Design the button that switches a small drone on and, in an emergency, stops its rotors, so it must be found by touch and must always spring back. It works through a window in the top cover, an 8.4 mm circle at y 35.5 with a 4.2 mm slot running aft to y 28.9, where the cover's outer face is at about z 39.5, and it hangs from a 2 mm peg at y 21 whose shoulder is at z 38.8. Below the window is a switch with a 3.5 mm knob, top at z 33.3, that needs 2.6 N and 0.25 mm of travel; 60,000 a year.

Button, spring and mounting can be one ABS moulding, which leaves nothing to rattle or lose. The 7 mm head and the flanks of its neck have 0.7 mm of air, so they cannot bind as the button tilts. The neck's aft end has only 0.1 mm, but a press tips it forward, away from the slot's end.

A tab 2.8 mm wide and 1 mm thick joins it to an eye that is cemented on the peg. The finger moves the head 0.55 mm: 0.3 mm of free gap and 0.25 mm of switch travel. As a cantilever the tab adds only about 0.5 N to the switch's 2.6 N.

A stem, 1.8 mm across at its end, reaches down to z 33.6, so the button at rest does not touch the switch. The top follows the cover's slope and carries a sunk ring and bar, 0.25 mm deep, for the finger to find.

The part in FreeCAD (millimetres):

```python
"""Power button."""

import math
import FreeCAD as App
import Part
from FreeCAD import Vector

BODY_ROWS = [  # y, half width, half width of the top facet, height of the crease, height of the crown
    (65, 15.3, 14.3, 33.0, 33.6), (58, 17.5, 14.6, 34.8, 35.6), (51, 19.8, 14.8, 36.3, 37.2), (43, 21.4, 15.0, 37.6, 38.6),
    (30, 21.4, 15.1, 39.0, 40.1), (10, 21.3, 15.3, 40.1, 41.3), (-15, 21.3, 15.3, 40.2, 41.5), (-30, 21.4, 15.0, 39.8, 41.1),
    (-42, 20.9, 14.4, 39.0, 40.2), (-49.3, 19.2, 13.2, 38.1, 39.2), (-54.2, 16.6, 10.8, 37.0, 37.9), (-57.2, 10.5, 6.3, 35.2, 35.8),
    (-58.4, 3.5, 2.0, 33.0, 33.2)]
BUTTON_Y = 35.5
BUTTON_D = 7.0
NECK_W = 2.8
NECK_L = 6.6
BUTTON_Z = 37.8
BUTTON_TAB = 1.0
BUTTON_GAP = 0.3
ANCHOR_Y = 21
ANCHOR_D = 4.4
ANCHOR_PEG = 2.0
CEMENT = 0.06
BOARD_T = 1.0
BOARD_Z = 28
BOARD_TOP = BOARD_Z + BOARD_T
SWITCH_H = 4.3


def rise(length, angle):
    return abs(length) * math.tan(math.radians(angle))


def bosses(points, root, tip, d):
    """Drafted bosses that grow down from z = root to z = tip, where they are d across."""
    height = root - tip
    return [Part.makeCone(d / 2, d / 2 + rise(height, 0.7), height, Vector(x, y, tip)) for x, y in points]


def even(rows, count):
    """Rows at even steps along their first two columns, on curves that never overshoot the given rows."""
    steps = [math.hypot(b[0] - a[0], b[1] - a[1]) for a, b in zip(rows, rows[1:])]
    rates = [[(v - u) / h for u, v in zip(a, b)] for a, b, h in zip(rows, rows[1:], steps)]
    slopes = [rates[0], *([2 * p * q / (p + q) if p * q > 0 else 0 for p, q in zip(a, b)] for a, b in zip(rates, rates[1:])), rates[-1]]
    out = []
    for i in range(count):
        s, k = i * sum(steps) / (count - 1), 0
        while k < len(steps) - 1 and s > steps[k]:
            s, k = s - steps[k], k + 1
        t, h = s / steps[k], steps[k]
        out.append([(1 + 2 * t) * (1 - t) ** 2 * a + t * (1 - t) ** 2 * h * p + t * t * (3 - 2 * t) * b + t * t * (t - 1) * h * q
                    for a, b, p, q in zip(rows[k], rows[k + 1], slopes[k], slopes[k + 1])])
    return out


def crown_z(y):
    rows = even(BODY_ROWS, 200)
    return min(rows, key=lambda row: abs(row[0] - y))[4]


def keyhole(z, gap, neck):
    r, w = BUTTON_D / 2 + gap, NECK_W / 2 + gap
    y = BUTTON_Y - math.sqrt(r ** 2 - w ** 2)
    right, left = Vector(w, y, z), Vector(-w, y, z)
    arc = Part.Arc(right, Vector(0, BUTTON_Y + r, z), left).toShape()
    sides = Part.makePolygon([left, Vector(-w, BUTTON_Y - neck, z), Vector(w, BUTTON_Y - neck, z), right])
    return Part.Face(Part.Wire([arc] + sides.Edges))


slope = (crown_z(BUTTON_Y + 3) - crown_z(BUTTON_Y - 5)) / 8
face = App.Placement(Vector(0, BUTTON_Y, crown_z(BUTTON_Y) - 0.05),
                     App.Rotation(Vector(1, 0, 0), math.degrees(math.atan(slope))))
button = keyhole(BUTTON_Z, 0, NECK_L - 0.1).extrude(Vector(0, 0, 4))
above = Part.makeBox(20, 20, 10, Vector(-10, -10, 0)).transformed(face.toMatrix())
button = button.cut(above)

# a sunk ring and bar that the finger finds
sunk = -0.25
outer_y = -math.sqrt(2.5 ** 2 - 1.3 ** 2)
inner_y = -math.sqrt(1.7 ** 2 - 1.3 ** 2)
outer_right, outer_left = Vector(1.3, outer_y, sunk), Vector(-1.3, outer_y, sunk)
inner_right, inner_left = Vector(1.3, inner_y, sunk), Vector(-1.3, inner_y, sunk)
ring = Part.Face(Part.Wire([
    Part.Arc(outer_right, Vector(0, 2.5, sunk), outer_left).toShape(),
    Part.LineSegment(outer_left, inner_left).toShape(),
    Part.Arc(inner_left, Vector(0, 1.7, sunk), inner_right).toShape(),
    Part.LineSegment(inner_right, outer_right).toShape(),
]))
bar = Part.Face(Part.makePolygon([
    Vector(-0.4, -2.7, sunk), Vector(0.4, -2.7, sunk), Vector(0.4, 0.5, sunk), Vector(-0.4, 0.5, sunk), Vector(-0.4, -2.7, sunk),
]))
for mark in (ring, bar):
    button = button.cut(mark.transformed(face.toMatrix()).extrude(Vector(0, 0, 1)))

# Under the cover: the tab that flexes, its eye, and the stem over the switch
tab = Part.makeBox(NECK_W, BUTTON_Y - BUTTON_D / 2 - ANCHOR_Y, BUTTON_TAB, Vector(-NECK_W / 2, ANCHOR_Y, BUTTON_Z))
eye_base = Vector(0, ANCHOR_Y, BUTTON_Z - 1)
eye = Part.makeCylinder(ANCHOR_D / 2, BUTTON_TAB + 1, eye_base)
hole = Part.makeCylinder((ANCHOR_PEG + CEMENT) / 2, BUTTON_TAB + 1, eye_base)
stem = bosses([(0, BUTTON_Y)], BUTTON_Z, BOARD_TOP + SWITCH_H + BUTTON_GAP, 1.8)
button = button.multiFuse([tab, eye] + stem).cut(hole).removeSplitter()

result = button
Part.show(result)
```
